This part carries a small scissor lift and stands loose on a table. Measure from the axis of the fixed leg pivots, along the machine, and up from the table.

- Two pivot holders, each 27 long and 10 wide, are centred on the axis. Their outer faces are 75 apart and their undersides 5 up.
- Two blocks, 20 long and 40 wide, sit on the centre line at 47.5 to 67.5 and 159.5 to 179.5, also 5 up. Two 5 mm pegs, 28 apart, come down from the middle of the second block to the table.
- Two sliding feet run on a surface 6 up, from about 85 to 150.
- The outer legs swing past both sides, with 78.6 between them.

A hydraulic ram pushes up to 24 N between second block and feet; the lift carries 250 g. The holders' bores must line up without measuring, since children assemble it. Length is limited to 220 mm. We need 20,000 a year.

The feet need a flat running surface 6 mm up while the holders and blocks sit at 5 mm, so a 6 mm plywood panel with housings 1 mm deep does both jobs. The panel is sawn to 200 × 75 mm. That width leaves 1.8 mm to each outer leg, and the length runs 7 mm past the second block.

The housings locate the parts, so the builder only adds glue. Those for the holders are in the corners and run out through the edges, which leaves two walls to push against. Those for the blocks have 0.1 mm of play a side. Round reliefs of 3 mm clear the corners that a router cannot cut square.

The second block takes the ram's 24 N, so its two pegs pass through 5.1 mm holes in the 5 mm of wood left under the housing. Each hole has a lead-in at both ends.

CAD program (build123d, mm):

```python
"""Scissor base. x runs from the end of the panel, 13.5 before the axis of the fixed leg pivots; z runs up from the table."""

from build123d import *

STRIP = 10  # planed square strip
BOARD = 6  # birch plywood, 0.68 g/cm3 or more, whose weight keeps the lift standing
FIXED_HOLE = 5.1  # a peg of the second block is glued in it
HOLE_MOUTH = 5.9  # lead-in of every dowel hole
HOUSING, HOUSING_PLAY = 1, 0.1  # depth of the seats that line up holders and blocks; play a side of those for the blocks
RELIEF_D, RELIEF_IN = 3, 1  # clears the corners of a housing
SCISSOR_BASE_L, SCISSOR_BASE_W = 200, 75
HOLDER_L = 27
BLOCK_L, BLOCK_W = 20, 40
GUIDE_BLOCK_X, CYLINDER_BLOCK_X = 61, 173
BLOCK_PEG_Y = 14
SIDES = (-1, 1)  # near, far
FROM_END = (Align.MIN, Align.CENTER, Align.MIN)


def seat(x, y, length, width):
    """The sides x0, y0, x1, y1 of the housing for a part that is centred on x, y."""
    a, b = length / 2 + HOUSING_PLAY, width / 2 + HOUSING_PLAY
    return x - a, y - b, x + a, y + b


def corner_seats(end, toward, width):
    """The housings for two holders in the corners at one end of a board; they run out through its edges."""
    xs = sorted((end - toward * RELIEF_D, end + toward * HOLDER_L))
    return [(xs[0], min(ys), xs[1], max(ys)) for ys in [(s * (width / 2 - STRIP), s * (width / 2 + RELIEF_D)) for s in SIDES]]


def reliefs(x0, y0, x1, y1):
    return [(x, y) for x in (x0 + RELIEF_IN, x1 - RELIEF_IN) for y in (y0 + RELIEF_IN, y1 - RELIEF_IN)]


def housings(seats, floor):
    """What the router takes away for them, from the level floor upward."""
    with BuildPart(mode=Mode.PRIVATE) as cut:
        with BuildSketch(Plane.XY.offset(floor)):
            for x0, y0, x1, y1 in seats:
                with Locations((x0, y0)):
                    Rectangle(x1 - x0, y1 - y0, align=Align.MIN)
                with Locations(*reliefs(x0, y0, x1, y1)):
                    Circle(RELIEF_D / 2)
        extrude(amount=HOUSING)
    return cut.part


def bore(at, along, d, depth, through=True, mouth=HOLE_MOUTH):
    """What a drill takes away from the point at: the hole, its lead-in at each open end, and the drill's point in a blind one."""
    r, lead = d / 2, max(mouth - d, 0) / 2
    top = [(r + lead, 0), (r, lead)] if lead else [(r, 0)]
    bottom = [(x, depth - z) for x, z in top[::-1]] + [(0, depth)] if through else [(r, depth), (0, depth + 0.3 * d)]
    with BuildPart(mode=Mode.PRIVATE) as cut:
        with BuildSketch(Plane.XZ):
            Polygon((0, 0), *top, *bottom, align=None)
        revolve(axis=Axis.Z)
    return cut.part.moved(Plane(at, z_dir=along).location)


BLOCK_PEGS = [(CYLINDER_BLOCK_X + BLOCK_L / 2, s * BLOCK_PEG_Y) for s in SIDES]
SCISSOR_SEATS = corner_seats(0, 1, SCISSOR_BASE_W) + [seat(x + BLOCK_L / 2, 0, BLOCK_L, BLOCK_W) for x in (GUIDE_BLOCK_X, CYLINDER_BLOCK_X)]

with BuildPart() as base:
    Box(SCISSOR_BASE_L, SCISSOR_BASE_W, BOARD, align=FROM_END)
    add(housings(SCISSOR_SEATS, BOARD - HOUSING), mode=Mode.SUBTRACT)
    add([bore((x, y, BOARD - HOUSING), (0, 0, -1), FIXED_HOLE, BOARD - HOUSING) for x, y in BLOCK_PEGS], mode=Mode.SUBTRACT)

result = base.part
```
